A ball screw's thrust, up to 4.8 kN either way, enters the module's body through this block. It holds two angular-contact bearings, 28 mm outside and 8 mm wide each, pressed together by a retainer whose 27.9 mm spigot enters 2 mm from the front and whose four M4 screws lie on a 38 mm circle. The screw's axis is 13 mm above two seats that reach from 25 to 45 mm either side of it, with a shoulder beyond and a trough 18 mm deep between. The rails start 31 mm behind the front face. A cover rests 43.5 mm above the seats, on two M4 screws 38 mm apart, 7 mm from the front. Two rubber stops with M4 studs, 50 mm apart and 34 mm above the seats, look backward. Some 400 a year, for a dry hall; a quarter of them hold only cover and stops.

I mill this from 6061-T6 flat bar, 30 mm long, and anodise it black. The bearing seat is bored 28 mm H7 and 18 mm deep: 16 mm for the pair and 2 mm for the spigot. Behind it a lip with a 23 mm bore, 12 mm thick, takes backward thrust on the outer ring only. Forward thrust pulls on the retainer's four M4 screws with 1.2 kN each, on 7.5 mm of thread.

The bearings reach 1 mm below the seats, so the block has a belly in the trough that leaves 6 mm of metal under them. The sides step down to wings 16 mm thick, each with two M5 screws and a 5 mm dowel. If the dowels took all the thrust, they would see 4,800 / (2 × 19.6) = 122 MPa in shear. They also let the block return to its place after service.

The middle stays a full-height tower, 65 mm wide, for the cover and the stops.

The model, in build123d:

```python
"""Fixed block. x runs across from the screw's axis, y back from the front face, and z up from the module's underside, 28 mm below the seats."""

import math
from typing import NamedTuple
from build123d import *

AXIS_Z = 41
SEAT_Z = 28
SHOULDER_X = 45
COVER_TOP = 74
COVER_T = 2.5
COVER_SCREW_X, COVER_SCREW_IN = 19, 7
FIXED_L = 30
FLOATING_L = 22
BLOCK_PLAY = 0.2
TOWER_X, WING_Z, WING_SCREW_X, WING_SCREW_IN = 32.5, 44, 39, 5.5
FIXED_BEARING = (12, 28, 8, 17.1)
LIP_D, LEAD_IN = 23, 0.5
RETAINER_SPIGOT = 2.5
RETAINER_PCD = 38
RETAINER_GAP = 0.5  # its flange stands off the block, so that the screws clamp the outer rings
BUFFER_X = 25
BUFFER_Z = 62
THREAD_PITCH = {3: 0.5, 4: 0.7, 5: 0.8, 6: 1, 10: 1}
CLEARANCE = {3: 3.4, 4: 4.5, 5: 5.5, 6: 6.6}
COUNTERBORE = {4: 8, 5: 10, 6: 11}
COUNTERSINK, REAM_BEVEL = {3: 6.8, 4: 9}, 0.3
DOWEL_SLIP = 5.03
TOWER_TOP = COVER_TOP - COVER_T
SEAT_DEPTH = RETAINER_SPIGOT - RETAINER_GAP + 2 * FIXED_BEARING[2]
SIDES = (-1, 1)
BACK = (0, 1, 0)
FRONT = (0, -1, 0)
UP = (0, 0, 1)
HANGING = (Align.CENTER, Align.CENTER, Align.MAX)


class Holes(NamedTuple):
    """A pattern of like holes: their mouths, and the way that their face looks."""
    kind: str  # drill, tap, ream, counterbore or countersink
    size: float  # the diameter, or the screw's size for tap, counterbore and countersink
    depth: float
    face: tuple
    mouths: list
    through: bool = True
    sink: float = 0


def facing(point, way):
    return Plane(origin=point, z_dir=way).location


def section_at(y):
    """The plane across the block at y; it looks toward the front."""
    return Plane.XZ.offset(-y)


def rounded(corners):
    """A face through corners (x, y) or (x, y, radius)."""
    with BuildSketch(mode=Mode.PRIVATE) as sketch:
        Polygon(*[c[:2] for c in corners], align=None)
        for x, y, radius in (c for c in corners if len(c) == 3):
            fillet(sketch.vertices().sort_by_distance((x, y, 0))[0], radius)
    return sketch.sketch


def both_halves(half, middle=()):
    return [*half, *middle, *[(-c[0], *c[1:]) for c in reversed(half)]]


def square_pattern(pcd, y):
    """Four places at 45 degrees round the screw's axis."""
    reach = pcd / 2 * math.cos(math.radians(45))
    return [(i * reach, y, AXIS_Z + k * reach) for i in SIDES for k in SIDES]


def cut_holes(patterns):
    for h in patterns.values():
        with Locations(*[facing(mouth, h.face) for mouth in h.mouths]):
            d = CLEARANCE[h.size] if h.kind.startswith("counter") else h.size
            Cylinder(d / 2, h.depth, align=HANGING, mode=Mode.SUBTRACT)
            if h.kind == "counterbore":
                Cylinder(COUNTERBORE[h.size] / 2, h.sink, align=HANGING, mode=Mode.SUBTRACT)
            if h.kind == "countersink":
                Cone(d / 2, COUNTERSINK[h.size] / 2, (COUNTERSINK[h.size] - d) / 2, align=HANGING, mode=Mode.SUBTRACT)
            if h.kind == "ream":
                Cone(d / 2, d / 2 + REAM_BEVEL, REAM_BEVEL, align=HANGING, mode=Mode.SUBTRACT)
            if h.kind in ("tap", "ream") and not h.through:
                Cylinder(pilot(h)[0] / 2, pilot(h)[1], align=HANGING, mode=Mode.SUBTRACT)


def pilot(h):
    """Diameter and depth of the drilled hole that a tap or reamer follows."""
    if h.kind == "tap":
        return h.size - THREAD_PITCH[h.size], h.depth + 2 * THREAD_PITCH[h.size]
    return round(h.size) - 0.2, h.depth + 1


def cut_seat(d, y, depth, face, leads=(0,)):
    """A bore on the screw's axis, with a lead-in at its mouth (0) or at both ends (0, 1)."""
    with Locations(facing((0, y, AXIS_Z), face)):
        Cylinder(d / 2, depth, align=HANGING, mode=Mode.SUBTRACT)
        with Locations(*[Location((0, 0, -depth * end), (180 * end, 0, 0)) for end in leads]):
            Cone(d / 2, d / 2 + LEAD_IN, LEAD_IN, align=HANGING, mode=Mode.SUBTRACT)


def wing_places(y, z, fixed):
    """Screws of a bearing block that starts at y."""
    return [(s * WING_SCREW_X, y + along, z) for s in SIDES for along in (WING_SCREW_IN, (FIXED_L if fixed else FLOATING_L) - WING_SCREW_IN)]


def block_outline():
    """A bearing block before its wings are stepped down: it lies between the rail shoulders, with a belly in the trough."""
    side = SHOULDER_X - BLOCK_PLAY
    return rounded(both_halves([(14, SEAT_Z - 7, 2), (21, SEAT_Z, 8), (side, SEAT_Z, 0.5), (side, TOWER_TOP)]))


def block_holes(fixed):
    length = FIXED_L if fixed else FLOATING_L
    holes = {
        "wing": Holes("drill", CLEARANCE[5], WING_Z - SEAT_Z, UP, wing_places(0, WING_Z, fixed)),
        "cover": Holes("tap", 4, 9, UP, [(s * COVER_SCREW_X, COVER_SCREW_IN if fixed else length - COVER_SCREW_IN, TOWER_TOP) for s in SIDES], False),
        "buffer": Holes("tap", 4, 8, BACK if fixed else FRONT, [(s * BUFFER_X, length * fixed, BUFFER_Z) for s in SIDES], False),
    }
    if fixed:
        holes["dowel"] = Holes("ream", DOWEL_SLIP, WING_Z - SEAT_Z, UP, [(s * WING_SCREW_X, length / 2, WING_Z) for s in SIDES])
        holes["retainer"] = Holes("tap", 4, 10, FRONT, square_pattern(RETAINER_PCD, 0), False)
    return holes


def block_blank(length):
    with BuildPart(mode=Mode.PRIVATE) as blank:
        with BuildSketch(section_at(0)):
            add(block_outline())
            with Locations(*[(s * SHOULDER_X, TOWER_TOP) for s in SIDES]):
                Rectangle(2 * (SHOULDER_X - TOWER_X), 2 * (TOWER_TOP - WING_Z), mode=Mode.SUBTRACT)
        extrude(amount=length, dir=BACK)
    return blank.part


with BuildPart() as block:
    add(block_blank(FIXED_L))
    cut_seat(FIXED_BEARING[1], 0, SEAT_DEPTH, FRONT)  # H7
    cut_seat(LIP_D, FIXED_L, FIXED_L, BACK)
    cut_holes(block_holes(True))

result = block.part
```
